Design the holder for a drone's battery, a 245 g pack of 106 × 34 × 32 mm that stands upright beside the electronics box and is lifted out for charging. It may swell by 2.5 mm in thickness; a 1.5 mm foam pad lies behind it and two 20 mm straps go round it. With the middle of the box's underside as datum, the box's face is at x = -50, with M3 threads at y ±9, z 20. A bottom plate has its top at z = -81.5 and a screw hole at x -38, y 0, used from below. Two folded wheels, 250 mm across, pass at z 6.5 to 20.5, centred on x -146, y ±146. A landing presses the pack down with about 12 N on average. The yearly number is two.

The pack must be held firmly but come out by hand, even when swollen. The pocket is 36 mm wide for the 34 mm pack, and 36 mm deep: 32 for the pack, 1.5 for the foam and 2.5 for swelling. Its top edges and lip have 1.5 mm lead-ins.

The cheeks cover only the rear of the pack's sides. The straps therefore bear on the pack itself, and the outline stays slim between the wheels. A 10 mm lip keeps the pack's foot in, and a 5 mm floor takes the landing load.

It is a PETG print, standing on that floor. Two screws at the top and a tongue on the bottom plate hold it 101.5 mm apart in height, so the pack can't lever it off. The pad against the box has a 45° underside and needs no support. Screw heads sink 4.5 mm into the back, out of the pack's way.

The model, in FreeCAD:

```python
"""Battery cradle. Holds the pack upright beside the left face of the box."""

import FreeCAD as App
import Part
from FreeCAD import Vector

M3_CLEAR = 3.4
M3_INSERT_D = 4
HEAD_SINK_D = 6.2
BEAM_H = 25
TRUSS_LOW = -69
BOX_W = 100
BELLY_Z = TRUSS_LOW - BEAM_H / 2
PACK_T, PACK_W, PACK_L, PACK_X = 32, 34, 106, -76
CRADLE_WALL, CRADLE_FLOOR, CRADLE_SIDE, CRADLE_LIP = 2, 5, 12, 10
PACK_PLAY_T, PACK_PLAY_W, PACK_LEAD_IN, PACK_PAD = 2.5, 2, 1.5, (1.5, 30, 80)  # room for a swollen pack, and the foam behind it
CRADLE_PAD_W, CRADLE_SCREWS, CRADLE_SCREW_Z, CRADLE_SINK = 28, 18, 20, 4.5
TONGUE_W = 12
TONGUE_X = -38
PACK_Z = BELLY_Z + CRADLE_FLOOR
CRADLE_BACK, CRADLE_W = PACK_X + PACK_T / 2 + PACK_PAD[0], PACK_W + PACK_PLAY_W + 2 * CRADLE_WALL
CRADLE_SEATS = [Vector(-BOX_W / 2, s * CRADLE_SCREWS / 2, CRADLE_SCREW_Z) for s in (-1, 1)]

back_x, front_x, inner_w = CRADLE_BACK, PACK_X - PACK_T / 2 - PACK_PLAY_T, PACK_W + PACK_PLAY_W
wall_x, top_z, lip_z = back_x + CRADLE_WALL, PACK_Z + PACK_L, PACK_Z + CRADLE_LIP
outer_x = front_x - CRADLE_WALL

cradle = Part.makeBox(CRADLE_SIDE, CRADLE_W, top_z - BELLY_Z, Vector(wall_x - CRADLE_SIDE, -CRADLE_W / 2, BELLY_Z))
cradle = cradle.fuse(Part.makeBox(wall_x - outer_x, CRADLE_W, lip_z - BELLY_Z, Vector(outer_x, -CRADLE_W / 2, BELLY_Z)))
cradle = cradle.removeSplitter()
# Upright edges at the four outer corners
corners = [e for e in cradle.Edges
           if min(abs(e.CenterOfMass.x - outer_x), abs(e.CenterOfMass.x - wall_x)) < 1e-3
           and abs(abs(e.CenterOfMass.y) - CRADLE_W / 2) < 1e-3]
cradle = cradle.makeFillet(CRADLE_WALL / 2, corners)
cradle = cradle.cut(Part.makeBox(back_x - front_x, inner_w, PACK_L, Vector(front_x, -inner_w / 2, PACK_Z)))

# Lead-ins on the lip and on top of the cheeks
for z, to_x in ((lip_z, wall_x - CRADLE_SIDE), (top_z, back_x)):
    sections = []
    for rise in (0, PACK_LEAD_IN):
        x, y, level = front_x - rise, inner_w / 2 + rise, z - PACK_LEAD_IN + rise
        sections.append(Part.makePolygon([
            Vector(x, -y, level), Vector(to_x, -y, level),
            Vector(to_x, y, level), Vector(x, y, level), Vector(x, -y, level)]))
    cradle = cradle.cut(Part.makeLoft(sections, True))

# Pad against the box and tongue on the belly plate
pad_z, reach = 2 * CRADLE_SCREW_Z - top_z, -BOX_W / 2 - wall_x
pad_y = -CRADLE_PAD_W / 2
pad = Part.Face(Part.makePolygon([
    Vector(wall_x, pad_y, pad_z - reach), Vector(-BOX_W / 2, pad_y, pad_z),
    Vector(-BOX_W / 2, pad_y, top_z), Vector(wall_x, pad_y, top_z),
    Vector(wall_x, pad_y, pad_z - reach)])).extrude(Vector(0, CRADLE_PAD_W, 0))

r = TONGUE_W / 2
a, b = Vector(wall_x, -r, BELLY_Z), Vector(TONGUE_X, -r, BELLY_Z)
c, d = Vector(TONGUE_X, r, BELLY_Z), Vector(wall_x, r, BELLY_Z)
outline = Part.Wire([
    Part.LineSegment(a, b).toShape(),
    Part.Arc(b, Vector(TONGUE_X + r, 0, BELLY_Z), c).toShape(),
    Part.LineSegment(c, d).toShape(),
    Part.LineSegment(d, a).toShape()])
tongue = Part.Face(outline).extrude(Vector(0, 0, CRADLE_FLOOR))
tongue = tongue.cut(Part.makeCylinder(M3_INSERT_D / 2, CRADLE_FLOOR, Vector(TONGUE_X, 0, BELLY_Z)))

cradle = cradle.fuse(pad).fuse(tongue).removeSplitter()

for seat in CRADLE_SEATS:
    start = Vector(back_x, seat.y, seat.z)
    cradle = cradle.cut(Part.makeCylinder(M3_CLEAR / 2, PACK_T, start, Vector(1, 0, 0)))
    cradle = cradle.cut(Part.makeCylinder(HEAD_SINK_D / 2, CRADLE_SINK, start, Vector(1, 0, 0)))

result = cradle.removeSplitter()
Part.show(result)
```
